Two gearboxes a year drive the front wheel of a small robot; this is the body of each. Datum: the wheel's centre, x rearward, y up, z along the axle toward the motor. A flanged bush of 4.5 mm, 5 long, carries the axle's far end. Gears of module 0.5: 50 teeth at (0, 0); 40 and 10 teeth at (7.70, 12.93) on a loose 2 mm pin ending at z = 32.1; the motor's 10-tooth pinion at (17, 4.5), reaching z = 32.5. All but the pinion lie between z = 18.2 and 28.3. The motor's face is at z = 36, its boss up to 6.15 mm across. A hood presses the motor on its seat; two 2.2 mm tapping screws at (30, 9) and (30, 20) hold it to the box from the motor's side. A separate cover closes the side at z = 18. The box hangs from a plate at y = 32.4 by M4 studs at x = -12 and 27, z = 22.5. A rib's face stands at z = 35, ahead of x = 0. The wheel loads the axle with 53 N at z = 0. The floor is at y = -22; leave 3 mm.

Gear centres decide this part: they must hold within hundredths while the wheel pulls sideways. I mill it from ABS plate and cut the gear rooms and every bearing, pin, motor and dowel seat from one zero.

The rooms clear the two large gears' tips by 0.8 mm: radius 13.8 round the 50 teeth and 11.3 round the 40. Below the axle about 1.5 mm of wall remains at the thinnest, and the box ends 6 mm above the floor. The floor behind the gears is 4.5 mm thick at the axle, which supports the bush over its full plain length.

The motor's seat is 6.2 mm, so the 6.0 mm pinion passes through it and the motor comes out with the box closed. Ahead of x = 4 the back steps down to z = 33, leaving 2 mm to the rib.

For the studs, two 5 mm holes, 9.5 deep, take brass inserts. Two dowel holes of 2.47 mm locate the cover.

The part in CadQuery (millimetres):

```python
"""Gear housing."""

import math
import cadquery as cq

SHEET = 3
DECK_TOP = 80
DECK_UNDER = DECK_TOP - SHEET
SERVO_GEAR_SIDE = 10
SERVO_COLLAR_H = 1.6
SPLINE_H = 3.8
SPLINE_END = SERVO_GEAR_SIDE + SERVO_COLLAR_H + SPLINE_H
HORN_FLOOR = 1.2
HORN_FACE = SPLINE_END + HORN_FLOOR
TAPPING_PILOT = 1.7
HEAD_TOP = DECK_UNDER - HORN_FACE - SHEET
HEAD_UNDER = HEAD_TOP - SHEET
HEAD_BOLT_Y = -22.5
HEAD_BOLT_X = (-12, 27)
INSERT_D = 5
INSERT_HOLE = 9.5
DRIVE_D = 44
MODULE, PINION_TEETH, IDLER_TEETH, OUTPUT_TEETH = 0.5, 10, 40, 50  # stock gears
MESH_PLAY = 0.05
MOTOR_CENTRES, AXLE_CENTRES = (MODULE * (PINION_TEETH + teeth) / 2 + MESH_PLAY for teeth in (IDLER_TEETH, OUTPUT_TEETH))
MOTOR_AT = (17, 4.5)
MOTOR_REACH, MOTOR_ANGLE = math.hypot(*MOTOR_AT), math.atan2(MOTOR_AT[1], MOTOR_AT[0])
IDLER_SWING = math.acos((AXLE_CENTRES**2 + MOTOR_REACH**2 - MOTOR_CENTRES**2) / (2 * AXLE_CENTRES * MOTOR_REACH))
IDLER_AT = (AXLE_CENTRES * math.cos(MOTOR_ANGLE + IDLER_SWING), AXLE_CENTRES * math.sin(MOTOR_ANGLE + IDLER_SWING))
BOX_Z = 18
BOX_FLOOR_Z = 28.5
PINION_FLOOR_Z = 33.5
BOX_END_Z = 33
MOTOR_Z = 36
BOX_TOP = HEAD_UNDER - DRIVE_D / 2
BOX_FRONT, BOX_REAR, BOX_AXLE_R = -18, 33.5, 16
BOX_FRONT_R, BOX_REAR_R = 15, 9
BOX_STEP_X = 4  # ahead of this the housing is thinner, to clear the rib
GEAR_ROOMS = [((0, 0), 13.8), (IDLER_AT, 11.3), (MOTOR_AT, 4.2)]  # centre and radius
ROOM_CUSP_R = 1.5  # where two rooms meet
COVER_SCREWS = [(-13, 16), (23.5, 19), (28, 2)]
DOWELS = [(-14, 10.5), (27, 13)]
DOWEL_D = 2.5
DOWEL_DEPTH = 5.5
HOOD_SCREWS = [(30, 9), (30, 20)]
PILOT_DEPTH = 8
REAM_STOCK, REAM_SHORT = 0.2, 0.6  # a blind seat is drilled so much narrower and deeper than it is reamed
PRESS = 0.03
SLIP = 0.02  # on a reamed hole that takes a bought pin
BUSH_D = 4.5
PIN_D, PIN_L, PIN_Z, PIN_PLAY = 2, 16, 16.1, 0.1  # ISO 2338, shut in between housing and cover
LEAD_IN = 0.3
MOTOR_D = 20.1
MOTOR_BOSS_D = 6.1
MOTOR_SEAT_D = MOTOR_BOSS_D + 0.1  # takes bosses of up to 6.15, and lets the pinion through


def lead_in(part, d, z):
    """Chamfers the mouths of the holes of diameter d at the height z."""
    return (
        part.edges()
        .filter(lambda e: e.geomType() == "CIRCLE" and abs(e.radius() - d / 2) < 0.001 and abs(e.Center().z - z) < 0.001)
        .chamfer(LEAD_IN)
    )


def drill_size(d):
    """The drill that goes before a reamer."""
    return round(d - REAM_STOCK, 1)


def pins(d, places, mouth, depth):
    """Cylinders along z from the height of the mouth, to be cut away as holes."""
    return cq.Workplane("XY", origin=(0, 0, mouth)).pushPoints(places).circle(d / 2).extrude(depth)


def seats(part, rows):
    """Reamed holes along z, each row: diameter, places, z of the mouth, z of the end, whether it goes through."""
    for d, places, mouth, end, through in rows:
        part = part.cut(pins(d, places, mouth, end - mouth))
        if not through:
            part = part.cut(pins(drill_size(d), places, mouth, end - mouth + REAM_SHORT))
        part = lead_in(part, d, mouth)
    return part


def box_block():
    rear_y = MOTOR_AT[1] - MOTOR_D / 2
    block = (
        cq.Workplane("XY", origin=(0, 0, BOX_Z))
        .polyline([(BOX_FRONT, BOX_TOP), (BOX_FRONT, -BOX_AXLE_R), (0, -BOX_AXLE_R), (BOX_REAR, rear_y), (BOX_REAR, BOX_TOP)])
        .close()
        .extrude(MOTOR_Z - BOX_Z)
    )
    for x, y, radius in [(BOX_FRONT, -BOX_AXLE_R, BOX_FRONT_R), (0, -BOX_AXLE_R, BOX_AXLE_R), (BOX_REAR, rear_y, BOX_REAR_R)]:
        corner = cq.selectors.NearestToPointSelector((x, y, (BOX_Z + MOTOR_Z) / 2))
        block = block.edges("|Z").edges(corner).fillet(radius)
    return block


def gear_room():
    room = cq.Workplane("XY")
    # each cylinder's seam points at the next room, so that only the cusps are left as upright edges
    for (centre, radius), (beside, _) in zip(GEAR_ROOMS, GEAR_ROOMS[1:] + GEAR_ROOMS[:1]):
        plane = cq.Plane((*centre, BOX_Z), (beside[0] - centre[0], beside[1] - centre[1], 0), (0, 0, 1))
        cylinder = cq.Workplane(plane).circle(radius).extrude(BOX_FLOOR_Z - BOX_Z)
        room = room.union(cylinder) if room.solids().size() else cylinder
    return room.edges("|Z").fillet(ROOM_CUSP_R)


HOUSING_SEATS = [(BUSH_D, [(0, 0)], BOX_FLOOR_Z, BOX_END_Z, True), (PIN_D + SLIP, [IDLER_AT], BOX_FLOOR_Z, PIN_Z + PIN_L + PIN_PLAY, False),
                 (MOTOR_SEAT_D, [MOTOR_AT], PINION_FLOOR_Z, MOTOR_Z, True), (DOWEL_D - PRESS, DOWELS, BOX_Z, BOX_Z + DOWEL_DEPTH, False)]

step = cq.Workplane("XY", origin=(BOX_STEP_X - 2 * BOX_TOP, 0, BOX_END_Z)).box(
    2 * BOX_TOP, 2 * BOX_TOP, MOTOR_Z - BOX_END_Z, centered=(False, True, False)
)
housing = (
    box_block()
    .cut(step)
    .cut(gear_room())
    .cut(pins(2 * GEAR_ROOMS[-1][1], [MOTOR_AT], BOX_Z, PINION_FLOOR_Z - BOX_Z))
)
housing = seats(housing, HOUSING_SEATS)
housing = lead_in(housing, MOTOR_SEAT_D, MOTOR_Z)

inserts = (
    cq.Workplane("XZ", origin=(0, BOX_TOP, 0))
    .pushPoints([(x, -HEAD_BOLT_Y) for x in HEAD_BOLT_X])
    .circle(INSERT_D / 2)
    .extrude(INSERT_HOLE)
)
housing = (
    housing.cut(inserts)
    .cut(pins(TAPPING_PILOT, COVER_SCREWS, BOX_Z, PILOT_DEPTH))
    .cut(pins(TAPPING_PILOT, HOOD_SCREWS, MOTOR_Z, -PILOT_DEPTH))
)

result = housing
```
